Two of these join the three crossbars of a tool rack, whose front faces lie in one plane. Heights are from the lowest bar's underside; the highest bar's top is at 660 mm. The bars have M8 threads 37.5 mm each side of the part's centreline, at 15, 45, 338 and 638 mm. A handle with two 8 mm legs passes through on the outer side, in line with the threads, at 443 and 541 mm. In braking, each part takes 60 N forward at the top, and 1.5 times that must leave no bend. Off the vehicle the rack hangs, front to the wall, on an 8 mm screw in each, with a flanged head of 16 to 18 mm. Outdoor service, 4,000 a year.

The upper base bolts see the most: 60 x 615 = 37 Nm. A flat 100 x 2 mm strip would reach about 680 MPa, so the sheet is folded into a hat with a crown 44 mm wide and 17 mm deep. Plain bending through the bolt holes falls to about 31 MPa. The flanges flex locally round the bolts, so I use S355 and leave that spot to a load test.

The blank is laser-cut from 2 mm sheet and takes four bends. Errors from all four add up between the two bolt rows, so the bolt holes are 9.5 mm. The handle's are 9 mm and cut in both flanges, so one part serves left and right.

The crown has a keyhole between the upper bars: a 19 mm eye that passes the screw's head, and an 11 mm slot above it that holds it. The head sits inside the hollow. The part runs from 4 to 656 mm, just inside the frame's ends.

The part in CadQuery (millimetres):

```python
"""Upright. Hat channel, crown toward -y; it stands at its height in the frame, whose lowest bar has its underside at z = 56."""

import cadquery as cq

SHEET = 2  # base and uprights, which carry the fore-and-aft moment of the tools
BEND_R = 3
BAR_PITCH = 300
BASE_H = 60
UPRIGHT_W = 100
UPRIGHT_INSET = 4  # from the frame's top and bottom
CROWN_W, CROWN_H = 44, 17
FLANGE_R = 10
BOLT_SPAN = 75
BOLT_HOLE = 9.5  # with extra play, as four bends lie between the two rows
LEG_HOLE = 9  # for the handles
BASE_BOLT_PITCH = 30
SHELF_BOLT_DROP = 22
KEY_EYE, KEY_SLOT, KEY_RISE = 19, 11, 15  # for an 8 mm wall screw with a flanged head of 16 to 18
KEY_DROP = 93  # eye's centre, under the frame's top
HANDLE_SPAN = 98
HANDLE_DROP = 168  # middle, under the frame's top
SHANK = 45
SHANK_GAP = 11  # added to SHANK, gives the height of the lowest bar's underside
BASE_Z = SHANK + SHANK_GAP
SHELF_ZS = [BASE_Z + BASE_H + n * BAR_PITCH for n in (1, 2)]
TOP = SHELF_ZS[-1]
BASE_BOLT_ZS = [BASE_Z + (BASE_H + s * BASE_BOLT_PITCH) / 2 for s in (-1, 1)]
BOLT_ZS = BASE_BOLT_ZS + [z - SHELF_BOLT_DROP for z in SHELF_ZS]
HANDLE_Z = TOP - HANDLE_DROP
LEG_ZS = [HANDLE_Z + s * HANDLE_SPAN / 2 for s in (-1, 1)]

foot, length = BASE_Z + UPRIGHT_INSET, TOP - BASE_Z - 2 * UPRIGHT_INSET
half = [
    (CROWN_W / 2, -CROWN_H),
    (CROWN_W / 2, -SHEET),
    (UPRIGHT_W / 2, -SHEET),
    (UPRIGHT_W / 2, 0),
    (CROWN_W / 2 - SHEET, 0),
    (CROWN_W / 2 - SHEET, SHEET - CROWN_H),
]
hat = half + [(-x, y) for x, y in reversed(half)]
upright = cq.Workplane("XY", origin=(0, 0, foot)).polyline(hat).close().extrude(length)
for y, radius in ((-CROWN_H, BEND_R + SHEET), (SHEET - CROWN_H, BEND_R), (-SHEET, BEND_R), (0, BEND_R + SHEET)):
    bend = cq.selectors.BoxSelector((-CROWN_W, y - 0.1, foot), (CROWN_W, y + 0.1, TOP))
    upright = upright.edges("|Z").edges(bend).fillet(radius)
upright = upright.edges("|Y").edges("<X or >X").fillet(FLANGE_R)

for heights, hole in ((BOLT_ZS, BOLT_HOLE), (LEG_ZS, LEG_HOLE)):
    holes = (
        cq.Workplane("XZ")
        .pushPoints([(s * BOLT_SPAN / 2, z) for s in (-1, 1) for z in heights])
        .circle(hole / 2)
        .extrude(SHEET)
    )
    upright = upright.cut(holes)

keyhole = (
    cq.Workplane("XZ", origin=(0, 0, TOP - KEY_DROP))
    .circle(KEY_EYE / 2)
    .extrude(CROWN_H)
    .center(0, KEY_RISE / 2)
    .slot2D(KEY_RISE + KEY_SLOT, KEY_SLOT, 90)
    .extrude(CROWN_H)
    .edges("|Y")
    .edges(">>Z[-2]")
    .fillet(KEY_SLOT / 2)
)

result = upright.cut(keyhole)
```
